- Under a gantry beam, this part links the lower rail runner to the carriage plate in front and to a yoke that comes down behind the beam.
- Datum: centre of the runner's mounting face, which looks down; x along the beam, y to the rear, z up.
- Runner: M3 threads 4 mm deep on a 25 mm square.
- Carriage plate: rear face at y = -28, holes for M4 at x = ±37, z = -4.
- Yoke: front face at y = 26, 14 mm thick, slots for M4 at x = ±22, z = -48.
- Travel stops on the beam come as near as x = ±67 and must not touch this part.
- Nothing may hang below z = -72, where labware passes.
- Load: 80 N upward, 81 mm in front of the runner, while pipette tips are pressed on.
- 150 a year; wiped with 70% ethanol.

The runner's face is horizontal and the yoke's is vertical, 48 mm lower at its screws. An angle section meets both, so I saw 90 mm of 8 mm thick 6061 angle, mill and drill it, and anodise it.

The horizontal leg is 54 mm deep and reaches from the carriage plate to the yoke. Its front edge has two M4 threads 13 mm deep, and the 8 mm thickness leaves 2 mm of metal above and below them. The vertical leg hangs 56 mm down, 8 mm past the yoke's screws and 16 mm above the labware limit.

At 90 mm long the part stays 22 mm from the travel stops. Four 3.4 mm holes take the runner's screws from below, and the washers of the rear pair clear the vertical leg by 2 mm. The fillet inside stock 6061 angle is usually larger than that and would tilt them, so I mill this corner out square.

If the angle alone took the 80 N, the horizontal leg would see 80 x 68.5 / 887 = 6 MPa at the front runner screws.

Two countersunk M4 holes serve the yoke; two 9 mm holes stand beside them.

The part in CadQuery (millimetres):

```python
"""Carriage angle. The origin is the middle of its top rear edge, 26 mm behind the centre of the runner's face."""

import cadquery as cq

SIDES = (-1, 1)
CLEAR = {2.5: 2.9, 3: 3.4, 4: 4.5, 5: 5.5, 8: 9}  # clearance holes
PLATE = 8
HOME_Y = 425
RAIL_15 = dict(w=15, h=10, pitch=40, top=16, gap=4, wide=32, long=58.8, holes=25, deep=4)  # miniature profile rails, long carriages
BEAM_Y = 506
BEAM_Z = 591
BEAM_W = 36
BEAM_H = 92
BEAM_BACK = BEAM_Y + BEAM_W / 2
SHELF_Z = BEAM_H / 2 + RAIL_15["top"]
X_CLAMP_Y = BEAM_BACK + PLATE
CARRIAGE_Z = 473
LOW_ROW_Z = 481
ANGLE_HALF = 45
SHELF_SCREW_X = 37
YOKE_SCREW_X = 22
COLUMN_D = 90
PLATE_Y = HOME_Y + COLUMN_D / 2
ANGLE_LEGS = (X_CLAMP_Y - PLATE_Y - PLATE, BEAM_Z - SHELF_Z - CARRIAGE_Z)

deep, high = ANGLE_LEGS
row = LOW_ROW_Z - CARRIAGE_Z - high

shelf = cq.Workplane("XY", origin=(0, -deep, -PLATE)).box(
    2 * ANGLE_HALF, deep, PLATE, centered=(True, False, False)
)
upright = cq.Workplane("XY", origin=(0, -PLATE, -high)).box(
    2 * ANGLE_HALF, PLATE, high, centered=(True, False, False)
)

top = cq.Workplane("XY", origin=(0, BEAM_Y - X_CLAMP_Y, 0))
front = cq.Workplane("XZ", origin=(0, -deep, 0))
upright_front = cq.Workplane("XZ", origin=(0, -PLATE, 0))

result = (
    shelf.union(upright)
    .copyWorkplane(top)
    .rarray(RAIL_15["holes"], RAIL_15["holes"], 2, 2)
    .hole(CLEAR[3])
    .copyWorkplane(front)
    .pushPoints([(s * SHELF_SCREW_X, -PLATE / 2) for s in SIDES])
    .hole(4, 13)
    .copyWorkplane(upright_front)
    .pushPoints([(s * YOKE_SCREW_X, row) for s in SIDES])
    .cskHole(CLEAR[4], 2 * 1.12 * 4, 90)  # for ISO 10642 heads
    .copyWorkplane(upright_front)
    .pushPoints([(s * SHELF_SCREW_X, row) for s in SIDES])
    .hole(9)
)
```
